Two insulated 4 mm plugs have to enter a power supply together, so a grip must hold their TPE sleeves side by side, 19.05 mm apart, and take about 14 N in and out. Measured back from the sleeves' noses, each sleeve is 9 mm in diameter up to 45 mm, has a waist of 8 mm from there to 67, and then starts a flexible cone at 10.6 mm that must stay free to bend from 69 mm on; the noses go 25 mm deep into the supply before they stop. Fingers hold it, often in wet gloves, and 4,000 a year are wanted.

Moulding the grip straight over the sleeves, in the same kind of TPE, needs no screws and fixes the pitch in the mould. The block is 32 x 14 x 26 mm with 4 mm radii for the fingers. It starts 43 mm behind the noses, so it stands 18 mm off the supply, and ends at 69, where the cones begin to flex.

It closes round both waists, so the load goes through shoulders as well as the bond. Pushing in, each front step of 13 mm² takes 7 N, about 0.5 MPa. Pulling out uses the larger rear one. A pocket 5.5 x 10 mm between the sleeves, open toward the leads, removes the thick middle that would sink and cool slowly. Each broad face has a panel sunk by 0.4 mm.

The model, in build123d:

```python
"""Plug yoke."""

from math import radians, tan
from build123d import *

DRAFT = 1
SLOPE = tan(radians(DRAFT))
PIN_D, PIN_L, NECK_D, NOSE_L, NOSE_D = 3.6, 20, 3, 2, 1
CAGE_L = 11
CAGE_PLAY = 0.2
HEX_AF = 6
HEX_L = 3
STUD_D = 4
STUD_L = 6
PLUG_PITCH = 19.05  # a supply's standard pair of 4 mm sockets
SOCKET_D = 6
CHAMFER = 0.5
STEM_L = 58
KEY_D, KEY_W, KEY_FROM_MOUTH, KEY_FROM_TAIL, CUP_D, CUP_L = 5.4, 2, 13, 6, 1.5, 4
FLEX_D, FLEX_W, FLEX_PITCH, FLEX_WEB, LEAD_D = 6, 1, 3, 2, 4
SLEEVE_D, SLEEVE_NOSE, SLEEVE_R, RELIEF_CONE = 9, 43, 1.5, (10.6, 7.6, 17)
YOKE, YOKE_R, YOKE_PANEL = (32, 14, 26), 4, (20, 18, 0.4)
YOKE_CORE, WAIST_D, WAIST_IN, HEX_COVER = (5.5, 10), 8, 2, 1.5
YOKE_END = SLEEVE_NOSE + YOKE[2]
SLEEVE_L, STEM_Z = YOKE_END + RELIEF_CONE[2], HEX_COVER + HEX_L
UP = (Align.CENTER, Align.CENTER, Align.MIN)
DOWN = (Align.CENTER, Align.CENTER, Align.MAX)


def drafted(low, high, corner=0, bottom=0, top=0):
    """A box that leans from one row to the other, with radii on its corners and its bottom or top edges."""
    with BuildPart() as box:
        for z, x0, x1, y in (low, high):
            with BuildSketch(Plane.XY.offset(z)):
                with Locations(((x0 + x1) / 2, 0)):
                    Rectangle(x1 - x0, 2 * y)
        loft(ruled=True)
        for level, radius in ((1, corner), (0, bottom), (-1, top)):
            if radius:
                rims = box.edges().group_by(Axis.Z)
                fillet([e for e in box.edges() if e.bounding_box().size.Z > 1] if level == 1 else rims[level], radius)
    return box.part


def drilled(d, depth):
    """The room that a twist drill leaves, down from z = 0."""
    with BuildPart() as hole:
        with BuildSketch(Plane.XZ):
            Polygon((0, 0), (0, -depth - d / 2 * tan(radians(31))), (d / 2, -depth), (d / 2, 0), align=None)
        revolve(axis=Axis.Z)
    return hole.part


CAGE_Z = HEX_L + PIN_L - NOSE_L - CAGE_PLAY - CAGE_L


def make_banana_plug():
    tip, neck = HEX_L + PIN_L, CAGE_Z - CAGE_PLAY
    with BuildPart() as plug:
        with BuildSketch():
            RegularPolygon(HEX_AF / 2, 6, major_radius=False)
        extrude(amount=HEX_L)
        Cylinder(STUD_D / 2, STUD_L, align=DOWN)
        with BuildSketch(Plane.XZ) as pin:
            Polygon((0, HEX_L), (PIN_D / 2, HEX_L), (PIN_D / 2, neck), (NECK_D / 2, neck), (NECK_D / 2, tip - NOSE_L), (PIN_D / 2, tip - NOSE_L),
                    (PIN_D / 2, tip - NOSE_L + CHAMFER), (NOSE_D / 2, tip), (0, tip), align=None)
            fillet(pin.vertices().filter_by(lambda v: v.X > 0 and v.Y > tip - NOSE_L + 0.1), 0.8)
        revolve(axis=Axis.Z)
    return plug.part


def keyed_bar(length, drill=None):
    """The outside of socket or stem, with two grooves that key it in its moulding; with a drill, its mouth and solder cup too."""
    with BuildPart() as bar:
        with BuildSketch(Plane.XZ):
            Rectangle(SOCKET_D / 2, length, align=Align.MIN)
            with Locations((KEY_D / 2, KEY_FROM_MOUTH), (KEY_D / 2, length - KEY_FROM_TAIL)):
                Rectangle(1, KEY_W, align=Align.MIN, mode=Mode.SUBTRACT)
        revolve(axis=Axis.Z)
        if drill:
            add(drilled(*drill), rotation=(180, 0, 0), mode=Mode.SUBTRACT)
            with Locations((0, 0, length)):
                add(drilled(CUP_D, CUP_L), mode=Mode.SUBTRACT)
    return bar.part


def flex_grooves(end):
    """Four grooves below the end of a strain relief, each bridged square to the last."""
    with BuildPart() as grooves:
        for k in range(4):
            z = end - (k + 1) * FLEX_PITCH - FLEX_W / 2
            with BuildSketch(Plane.XZ):
                Polygon((FLEX_D / 2, z), (FLEX_D, z - 0.3), (FLEX_D, z + FLEX_W + 0.3), (FLEX_D / 2, z + FLEX_W), align=None)
            revolve(axis=Axis.Z)
            with Locations((0, 0, z + FLEX_W / 2)):
                Box(FLEX_WEB, 3 * FLEX_D, FLEX_PITCH, rotation=(0, 0, 90 * k), mode=Mode.SUBTRACT)
    return grooves.part


PLUG_IN_SLEEVE = Pos(0, 0, STEM_Z) * Rot(180, 0, 0)
SLEEVES_IN_YOKE = [Pos(side * PLUG_PITCH / 2, 0) for side in (-1, 1)]


def make_plug_sleeve(hollow=True):
    neck, shoulder = SLEEVE_NOSE + WAIST_IN, YOKE_END - WAIST_IN
    with BuildPart() as sleeve:
        with BuildSketch(Plane.XZ) as outline:
            Polygon((0, 0), (SLEEVE_D / 2, 0), (SLEEVE_D / 2, neck), (WAIST_D / 2, neck), (WAIST_D / 2, shoulder),
                    (RELIEF_CONE[0] / 2, shoulder), (RELIEF_CONE[1] / 2, SLEEVE_L), (0, SLEEVE_L), align=None)
            fillet(outline.vertices().group_by(Axis.Y)[0].sort_by(Axis.X)[-1], SLEEVE_R)
        revolve(axis=Axis.Z)
        if hollow:
            add(flex_grooves(SLEEVE_L), mode=Mode.SUBTRACT)
            add([PLUG_IN_SLEEVE * make_banana_plug(), Pos(0, 0, STEM_Z) * keyed_bar(STEM_L)], mode=Mode.SUBTRACT)
            with Locations((0, 0, STEM_Z)):
                Cylinder(LEAD_D / 2, SLEEVE_L, align=UP, mode=Mode.SUBTRACT)
    return sleeve.part


def yoke_core(end):
    """The pocket between the sleeves, open toward the leads."""
    floor, (x, y) = SLEEVE_NOSE + 2, (size / 2 for size in YOKE_CORE)
    lean, flare = (YOKE_END - floor) * SLOPE, (end - YOKE_END) * SLOPE
    return drafted((floor, lean - x, x - lean, y - lean), (end, -x - flare, x + flare, y + flare), 1)


width, depth, length = YOKE
with BuildPart() as yoke:
    with BuildSketch(Plane.XZ):
        with Locations((0, SLEEVE_NOSE + length / 2)):
            Rectangle(width, length)
    extrude(amount=depth / 2, both=True, taper=DRAFT)
    fillet(yoke.edges().filter_by(Axis.Z).filter_by(lambda e: abs(e.center().Y) > 1), YOKE_R)
    # A sunk panel in each face
    with BuildSketch(Plane.XZ.offset(depth / 2), Plane.XZ.offset(-depth / 2)):
        with Locations((0, SLEEVE_NOSE + length / 2)):
            RectangleRounded(*YOKE_PANEL[:2], 1)
    extrude(amount=YOKE_PANEL[2], both=True, mode=Mode.SUBTRACT)
    add(yoke_core(YOKE_END), mode=Mode.SUBTRACT)
    with Locations(*SLEEVES_IN_YOKE):
        add(make_plug_sleeve(hollow=False), mode=Mode.SUBTRACT)

result = yoke.part
```
